Please design one small bearing piece that serves three places on a floor sweeper. Each is held by an M5 screw that must be fully tightened while the moving part stays free.

1. Two nylon support rollers, bore 8.2 mm, 14 mm wide, each between a steel plate and a washer. The screw passes the 3 mm plate in an upright slot of 5.3 × 8.3 mm, in which the roller is set higher as the brush wears.
2. A foot pedal with an 8.2 mm bore, 14.7 mm wide, between two cheeks 15 mm apart.
3. A lifting point on a steel plate: the pedal's finger slides under it, between 6.6 and 10 mm from the plate.

The highest load is at the pedal. A foot of 300 N against its stop puts close to 1,000 N on the pivot, through two 3 mm walls of nylon with 30% glass. Dust is everywhere, and nobody will oil it. Four go into each machine, 8,000 a year.

A spacer sleeve solves all three: the screw clamps the sleeve, and the moving part turns on its outside.

The cheeks set the length at 15 mm. That leaves the pedal 0.3 mm of side play and the rollers 1 mm, and it reaches well past the finger. The length needs a tolerance of +0/−0.1 mm, and the cheeks must stand no less than 15 mm apart, or some sleeves won't go in. The screw then draws the cheeks onto the sleeve. The outside is 8 mm for the 8.2 mm bores, and the bore of 5.3 mm passes the screw.

The clamping force decides the material. An M5 screw at about 4 kN puts 4,000/20.9 = 191 MPa on the chamfered end. Hard-drawn brass carries that; a plastic sleeve would creep and let the screw go loose. Brass also runs dry against nylon. The glass in the pedal would scour it in steady running, but a full stroke of about 20° slides only 1.4 mm. At the pedal the pressure is 1,000/(2 × 3 × 8) = 21 MPa.

At the rollers the slotted plate alone would be a poor seat. With a roller set halfway up, the slot leaves only 12.7 mm² under the sleeve's square end. That would make 4,000/12.7 = 315 MPa, about where hard-drawn brass yields, and the screw could work loose. The lock nut behind the plate would be worse off: its face, about 7 mm across, would have only some 5 mm² of sheet under it, at 4,000/5 = 800 MPa, and would sink in. So two plain M5 washers, 10 mm across and 1 mm thick, go on each roller's screw, one between the sleeve and the plate and one under the nut. Each bears on 40 mm² of the plate, at 100 MPa. With the washer under the screw's head, the sleeve and the plate, they make 21 mm, and the nut adds 6.2 mm, so the M5 × 30 screws are long enough. Each roller stands 1 mm further from the plate, and keeps its 1 mm of side play.

It is turned from bar, drilled and parted off in one chucking. One end has a 0.3 mm chamfer that leads it into the bores.

CAD program (FreeCAD, mm):

```python
"""Long sleeve. The pedal and the gauge rollers each turn on one, and one is the deck's lift pin.
At a gauge roller, a washer lies between the sleeve and the slotted plate."""

import FreeCAD as App
import Part
from FreeCAD import Vector

SLEEVE_D = 8
LONG_SLEEVE_L = 15


def sleeve_outside(length):
    body = Part.makeCylinder(SLEEVE_D / 2, length)
    top_edge = [e for e in body.Edges if abs(e.CenterOfMass.z - length) < 1e-6]
    return body.makeChamfer(0.3, top_edge)


length = LONG_SLEEVE_L

bore = Part.makeCylinder(2.65, length + 2, Vector(0, 0, -1))
bush = sleeve_outside(length).cut(bore)

result = bush
Part.show(result)
```
